This shaft takes a servo motor's torque across a robot's forearm to the reducer at the elbow. Distances run from the motor's mounting face toward the reducer.

- Motor: hollow shaft, 28 mm bore from its nose at +6 mm back to −42 mm, and a key 8 × 7 × 32 mm. 108 N m peak, 3,000 rpm, reversing.
- Reducer: two opposite spur gears of 72 teeth, module 1.25, on centres 56.25 mm from the axis. Their teeth lie from 318 to 334 mm.
- An oil seal with a 30 mm lip sits from 214 to 221 mm, behind a 38 mm hole that begins at 206 mm.
- From 225 to 316 mm the shaft runs through the reducer, which leaves it a bore of 32 mm.
- At 135 mm a turning tube, 58 mm in diameter, crosses at right angles. Its axis is 55 mm from this one.
- No bearing of its own; reducer oil at the toothed end.
- 1,200 a year.

Two gears on opposite sides load the teeth with equal and opposite forces, so the shaft carries torque alone and can do without a bearing of its own. Pinion and shaft are one piece of 16MnCr5. It is turned, milled and hobbed soft, then case-hardened for the teeth and the seal's track, and its seats are ground.

Eighteen teeth of module 1.25 give the 56.25 mm centres with the 72-tooth gears. They run from 317 to 335 mm, 1 mm past the gears at each end.

The long part is 35 mm thick for stiffness. That leaves 55 − 29 − 17.5 = 8.5 mm to the crossing tube. From 195 mm it drops to 30 mm for the seal and its hole, which also leaves 1 mm all round in the reducer's bore.

The shaft goes in from the motor's side, teeth first, through the seal. A chamfer of only 0.5 mm on the end of the 30 mm part would start at 29 mm, about the size of the unstretched lip, so its edge could cut the lip. This end, at 299 mm, therefore has a cone of 20° a side from 27 to 30 mm, 4.1 mm long, which starts 2 mm smaller than the lip. It is polished after hardening, so that no ridge is left where it meets the 30 mm part.

A 19 mm neck before the teeth lies below their roots, so the hob can run out. It is the weakest section, and 108 N m twists it with 80 MPa.

The 28 mm end is 0.02 mm over size for a press fit. Its shoulder seats on the motor's nose at 6 mm.

CAD program (build123d, mm):

```python
"""Elbow pinion."""

import math
from typing import NamedTuple
from build123d import *

class Turned(NamedTuple):
    """A round piece along z: (diameter, z where it ends) for each step outside and inside."""
    start: float
    outside: list
    inside: list = ()
    keys: list = ()  # (z of the middle, key)
    teeth: tuple = ()  # module, from, to
    edge: float = 0.5
    spline: tuple = ()  # teeth, from, to: in the bore at its start, or outside at its end


class Reducer(NamedTuple):
    """A cycloidal reducer: its case bears on z = 0, and its carrier's face stands at z = out."""
    flange_r: float
    flange_h: float
    body_r: float
    hub_r: float
    back: float
    out: float
    case_screws: tuple  # radius, count, thread
    hub_screws: tuple
    pins: int
    pin_r: float
    throw: float
    plate: float
    disc: float
    crank_d: float
    recess: float = 0
    module: float = 0
    wheel: int = 0
    buffer: float = 0  # length of its end stops' buffers
    buffer_h: float = 40
    buffer_angle: float = 0  # from a stop block's middle to its buffer's
    stops: tuple = ()  # a stop block lies under each of these screws and the one before
    dowels: tuple = ()  # of a stop block: diameter, and the angle of each from its middle
    bearing: tuple = ()  # inner and outer radius of heavy main bearings

    @property
    def crank_at(self):
        return self.module * (PINION_TEETH + self.wheel) / 2

    @property
    def recess_r(self):
        return math.ceil(self.crank_at + self.module * (self.wheel + 2) / 2 + 2)

    @property
    def stop_r(self):
        return self.body_r + 2 + BUFFER_W / 2

    @property
    def stop_reach(self):
        return math.ceil(math.hypot(self.stop_r + BUFFER_W / 2, self.buffer / 2)) + 1

    @property
    def stop_h(self):
        return self.buffer_h + 2

    @property
    def buffer_z(self):
        return self.stop_h - self.buffer_h / 2

    @property
    def stop_angles(self):
        return [360 * k / self.case_screws[1] for k in self.stops]

    @property
    def discs_at(self):
        return [-self.back + self.plate + 1 + k * (self.disc + 1) for k in range(3)]


AFT = (1, 0, 0)
NEAR = (0, 0, 1)
FAR = (0, 0, -1)


def polar(r, angle, z=0):
    return r * math.cos(math.radians(angle)), r * math.sin(math.radians(angle)), z


def on(plane, *points):
    return [tuple(plane.from_local_coords(p)) for p in points]


FOREARM = 1100
ELBOW_UP = 55
POSE = {"A1": 4, "A2": -137, "A3": 139, "A4": 0, "A5": 68, "A6": 0}
SEAT_CHAMFER = 0.5
PRESS = 0.02
PITCH = {3: 0.5, 4: 0.7, 5: 0.8, 6: 1, 8: 1.25, 10: 1.5, 12: 1.75, 16: 2, 20: 2.5, 24: 3}
KEY = (5, 5, 16, 3)
MAIN_KEY = (8, 7, 32, 4)
SPLINE_MODULE, SPLINE_PLAY, SPLINE_LEAD = 0.8, 0.03, 1.6  # involute splines, greased; play a flank pair, and the cone that finds the way in
BUFFER_W = 50
PINION_TEETH, TOOTH_PLAY = 18, 0.1  # each gear's teeth are so much thinner: a pinion may stand 0.1 off its reducer's axis, and the spigots that centre motor and reducer allow 0.055, or 0.09 at their limits
MOTOR_NOSE = 6
ELBOW = Reducer(184, 30, 150, 130, back=35, out=80, case_screws=(164, 16, 12), hub_screws=(117, 16, 12), pins=52, pin_r=4, throw=1.5, plate=20, disc=18, crank_d=24, recess=24, module=1.25, wheel=72,
                buffer=50, buffer_angle=26, stops=(8,), dowels=(20, 11.5))
A3_FACE = Plane((FOREARM, ELBOW_UP, -125), polar(1, 180 - POSE["A3"]), FAR)
LINK_HEAD = A3_FACE.origin.Z - ELBOW.out
A3_MOTOR = Plane((FOREARM, ELBOW_UP, 135), AFT, NEAR)
A3_PINION_END = A3_MOTOR.origin.Z - LINK_HEAD - 5
ELBOW_PINION = Turned(-38, [(28 + PRESS, MOTOR_NOSE), (35, 195), (30, 299), (19, 317), (25, A3_PINION_END)], keys=[(-17, MAIN_KEY)], teeth=(ELBOW.module, 317, A3_PINION_END))
LIP_LEAD, LIP_ANGLE = 27, 20  # the cone that opens the oil seal's lip, polished after hardening: diameter of its small end, and degrees a side
DRIVE_SLOT = 24  # length of an open key slot in the end of a socket; this shaft has none


def half_section(points, plane=Plane.XY):
    """A profile of (radius, height) points beside a plane's z axis."""
    return Face(Wire.make_polygon(on(plane, *[(r, 0, z) for r, z in points])))


def spin(points, plane=Plane.XY, mode=Mode.ADD):
    revolve(half_section(points, plane), Axis(plane.origin, plane.z_dir), mode=mode)


def tap_drill(holes):
    return round(holes.d - (holes.pitch or PITCH[holes.d]), 1)


def drilled_depth(holes):
    """How far the drill's full diameter goes in a blind hole."""
    return holes.depth + {"tap": 2.5 * (holes.pitch or PITCH.get(holes.d, 0)), "ream": 1.5}.get(holes.kind, 0)


def hole_profile(holes):
    r, top = holes.d / 2, holes.above
    if holes.kind in ("tap", "ream", "blind"):
        core = {"tap": lambda: tap_drill(holes) / 2, "ream": lambda: r - 0.1, "blind": lambda: r}[holes.kind]()
        end = drilled_depth(holes)
        return list(dict.fromkeys([(0, top), (r, top), (r, -holes.depth), (core, -holes.depth), (core, -end), (0, -end - core * math.tan(math.radians(20)))]))
    island = max(-holes.cored / 2, 0)
    flare, lead = (holes.lead * math.tan(math.radians(30)), holes.lead) if holes.lead else (SEAT_CHAMFER, SEAT_CHAMFER)
    mouth = [(r + flare, top), (r, top - lead)] if holes.kind == "seat" and not island else [(r, top)]
    return [(island, top), *mouth, (r, -holes.depth), (island, -holes.depth)]


def machine(*cuts):
    for holes in cuts:
        tool = Solid.revolve(half_section(hole_profile(holes)), 360, Axis.Z)
        add([Plane(at, z_dir=holes.way) * tool for at in holes.at], mode=Mode.SUBTRACT)


def chamfered(points, edge):
    """A counter-clockwise profile with its outer corners broken."""
    out = []
    for before, at, after in zip([points[-1], *points], points, [*points[1:], points[0]]):
        p, back, ahead = Vector(at), Vector(before) - Vector(at), Vector(after) - Vector(at)
        sharp = at[0] > 0 and ahead.cross(back).Z > 0 and min(back.length, ahead.length) > 1.1 * edge
        out += [tuple(p + way.normalized() * edge)[:2] for way in (back, ahead)] if sharp else [at]
    return out


def profile(piece):
    """The half section of a turned piece."""
    def steps(rows):
        return [(d / 2, z) for (d, end), start in zip(rows, [piece.start, *(end for _, end in rows)]) for z in (start, end)]

    outside, inside = steps(piece.outside), steps(piece.inside)
    if not inside or inside[-1][1] < outside[-1][1]:
        inside += [(0, inside[-1][1] if inside else piece.start), (0, outside[-1][1])]
    points = chamfered(outside + inside[::-1], piece.edge)
    if piece.spline:  # a cone down to the teeth's roots leads it in
        (r, z), way = (inside[0], 1) if piece.spline[1] == piece.start else (outside[-1], -1)
        longer = {(round(r + way * piece.edge, 3), z): (r + way * SPLINE_LEAD, z), (r, round(z + way * piece.edge, 3)): (r, z + way * SPLINE_LEAD)}
        points = [longer.get((round(p[0], 3), round(p[1], 3)), p) for p in points]
    return points


def radius_at(piece, z):
    return round(next(d for d, end in piece.outside if z < end)) / 2


def key_seat(floor, z, width, length):
    with BuildSketch(Plane((floor, 0, z), NEAR, AFT)) as seat:
        SlotOverall(length, width)
    extrude(seat.sketch, 12, mode=Mode.SUBTRACT)


def gear_outline(module, teeth, backlash=TOOTH_PLAY):
    """Involute teeth of 20 degrees, the first centred on x."""
    pitch, pressure = module * teeth / 2, math.radians(20)
    base, root, tip = pitch * math.cos(pressure), pitch - 1.25 * module, pitch + module
    radii = [max(base, root) + (tip - max(base, root)) * f for f in (0, 0.45, 1)]
    rolls = [math.acos(min(base / r, 1)) for r in radii]
    halves = [math.degrees((math.pi * module / 2 - backlash) / 2 / pitch + math.tan(pressure) - pressure - math.tan(a) + a) for a in rolls]
    edges = []
    for middle in (360 * k / teeth for k in range(teeth)):
        flanks = [[polar(r, middle + side * a) for r, a in zip(radii, halves)] for side in (-1, 1)]
        feet = [polar(root, middle + a) for a in (-halves[0], halves[0], 360 / teeth - halves[0])]
        edges += [*(Edge.make_three_point_arc(*f) for f in flanks), Edge.make_line(flanks[0][2], flanks[1][2]), Edge.make_line(*feet[1:])]
        edges += [Edge.make_line(foot, f[0]) for foot, f in zip(feet, flanks) if root < base]
    return Face(Wire(edges))


def cut_teeth(module, teeth, z0, z1, backlash=TOOTH_PLAY):
    gaps = Face(Wire.make_circle(module * teeth), [gear_outline(module, teeth, backlash).outer_wire()])
    extrude(Pos(0, 0, z0) * gaps, z1 - z0, dir=NEAR, mode=Mode.SUBTRACT)


def spline_hole(teeth):
    """The corners of the broach that cuts a spline's socket."""
    pitch, pressure, flank = SPLINE_MODULE * teeth / 2, math.radians(20), []
    for r in (pitch + SPLINE_MODULE * height for height in (-1.1, -0.4, 0.3, 1.2)):
        roll = math.acos(min(pitch * math.cos(pressure) / r, 1))
        flank.append((r, math.degrees((math.pi * SPLINE_MODULE / 2 + SPLINE_PLAY) / 2 / pitch + math.tan(pressure) - pressure - math.tan(roll) + roll)))
    return [polar(r, 360 * k / teeth + side * a)[:2] for k in range(teeth) for side in (-1, 1) for r, a in flank[::-side]]


def turned(piece, *cuts, slotted=False):
    with BuildPart() as part:
        spin(profile(piece))
        if piece.teeth:
            cut_teeth(piece.teeth[0], PINION_TEETH, *piece.teeth[1:])
        if piece.spline and piece.spline[1] == piece.start:
            with BuildSketch(Plane.XY.offset(piece.start)):
                Polygon(*spline_hole(piece.spline[0]), align=None)
            extrude(amount=piece.spline[2] - piece.start + 1, mode=Mode.SUBTRACT)
        elif piece.spline:
            cut_teeth(SPLINE_MODULE, *piece.spline, SPLINE_PLAY)
        for z, (width, _, length, depth) in piece.keys:
            key_seat(radius_at(piece, z) - depth, z, width, length)
        if slotted:
            key_seat(piece.inside[0][0] / 2 - 1, piece.start, KEY[0], 2 * DRIVE_SLOT)
        machine(*cuts)
    return part.part


with BuildPart() as pinion:
    add(turned(ELBOW_PINION))
    lip_end = ELBOW_PINION.outside[2][1]  # where the 30 mm part ends
    wide, narrow = [(r, lip_end - (r - LIP_LEAD / 2) / math.tan(math.radians(LIP_ANGLE))) for r in (16, 13)]  # the cone's line, drawn past both its ends
    spin([wide, (wide[0], narrow[1]), narrow], mode=Mode.SUBTRACT)

result = pinion.part
```
